This part lies between the electrode rolls of a lithium iron phosphate cell and the aluminium floor of its can, and keeps the two apart.

The rolls have a flat foot of 170 × 68 mm, wrapped in a bag of 0.1 mm polypropylene film that measures 170.5 × 68.2 mm outside. The bag's floor is only 164.6 mm long, centred, so 2.7 mm of the foot is uncovered at each end; cover most of that. The part is attached to the bag's underside first. Then everything slides about 200 mm down into the can, which is 171.8 × 69.9 mm inside with corners of 3.2 mm radius. It mustn't catch on the way.

It carries the electrodes' 4.1 kg; forces on the terminals go into the lid. Any height it takes is lost to the electrodes, so allow 1 mm at most. It stays in carbonate electrolyte for 15 years, at −20 to 55 °C. Quantity: 10 million a year.

I use a flat polypropylene sheet, 168 × 66 × 0.5 mm. Polypropylene withstands the electrolyte and can be heat welded in spots to the bag, which is of the same plastic. A flat outline can be cut and perforated in one stroke, which suits 10 million a year.

The length is a compromise. At 168 mm the sheet reaches 1.7 mm past the bag's floor at each end and covers most of the bare strip. It still lies more than 1 mm inside the bag's outline all round, so the bag meets the can's wall first and the sheet's edge can't catch. The corners have a radius of 2.4 mm.

Strength decides nothing here: 40 N over about 10,900 mm² is 0.004 MPa. The thickness is there for distance. With the film's 0.1 mm it holds the rolls 0.6 mm above the metal, also where their last millimetre overhangs the sheet. Sixteen 4 mm holes run in two rows, one under the middle of each roll.

CAD program (OpenSCAD, mm):

```openscad
// Floor spacer.

$fn = 96;

TRAY_W = 170;
TRAY_D = 68;
TRAY_R = 2.4;
SPACER_T = 0.5;
SPACER_INSET = 1;
SPACER_HOLE = 4;
SPACER_PITCH = 20;
ROLL_T = TRAY_D / 2;  // as inserted; at the first charge the rolls swell against the can's faces

module rounded_rectangle(w, d, r) {
    offset(r = r)
        square([w - 2 * r, d - 2 * r], center = true);
}

module spacer() {
    linear_extrude(height = SPACER_T)
        difference() {
            rounded_rectangle(TRAY_W - 2 * SPACER_INSET, TRAY_D - 2 * SPACER_INSET, TRAY_R);
            for (i = [0:7], j = [0:1])
                translate([(i - 3.5) * SPACER_PITCH, (j - 0.5) * ROLL_T])
                    circle(d = SPACER_HOLE);
        }
}

spacer();
```
